The eye of a damper rod swings on a fixed steel sleeve. Two of these parts line the eye, one pushed in from each side.

- Eye: steel, 10 mm wide, 28 mm outside, hole reamed to 20 mm.
- Sleeve: 14 mm outside, 13 mm long, greased, clamped by a bolt between two flat faces. The eye is centred on it, with 1.5 mm free on each side.
- Load: up to 1.12 kN across the eye, in bursts as the engine fires.
- Motion: 34 degrees when the belt is fitted, a few degrees in service.
- The eye must never touch sleeve or faces, and the joint must not brake the swing.
- It has to stay in the eye without glue.
- -40 to 120 C, some grit.

Make 200,000 a year.

A plain plastic bush on a greased sleeve turns easily and keeps steel off steel. PA6 is moulded in one piece with its flange. The load is 1,120 / (14 x 10) = 8 MPa; how it stands that at 120 C is to be tested.

The neck is moulded at 20.1 mm, 0.1 mm over the hole, so its press fit holds it until the sleeve is clamped. In service the fit may come loose: heat relaxes the plastic, and at -40 C it shrinks about 0.08 mm more than the steel hole. The clamped faces then keep the bush in, as it can slide out by 0.6 mm at most. Pressing closes the bore, so the bore is moulded at 14.25 mm, 0.25 mm over the sleeve, to keep some play afterwards.

Each bush reaches almost to the eye's middle and stops 0.05 mm short, so the pair cannot meet before the flanges seat. The flange is 23 mm across and 1.2 mm thick. It fills most of the 1.5 mm beside the eye and leaves 0.3 mm, so the clamped faces never pinch it. Small chamfers lead the neck into the eye and the sleeve into the bore.

The part in CadQuery (millimetres):

```python
"""Eye bush."""

import cadquery as cq

EYE_W = 10
EYE_BORE = 20
SLEEVE_D = 14
SLEEVE_L = 13
BUSH_FLANGE_D = 23
BUSH_OVER, BUSH_PLAY = 0.1, 0.25  # by which a bush, as moulded, is larger than its reamed hole and its bore than the sleeve
BUSH_END = SLEEVE_L / 2 - 0.3

hole = EYE_BORE
width = EYE_W

r, neck, flange, end = (SLEEVE_D + BUSH_PLAY) / 2, (hole + BUSH_OVER) / 2, BUSH_FLANGE_D / 2, 0.05

result = (
    cq.Workplane("XZ")
    .moveTo(r, end)
    .lineTo(neck - 0.25, end)
    .lineTo(neck, end + 0.25)
    .lineTo(neck, width / 2)
    .lineTo(flange - 0.4, width / 2)
    .tangentArcPoint((flange, width / 2 + 0.4), relative=False)
    .lineTo(flange, BUSH_END)
    .lineTo(r + 0.3, BUSH_END)
    .lineTo(r, BUSH_END - 0.6)
    .close()
    .revolve(360, (0, 0, 0), (0, 1, 0))
)
```
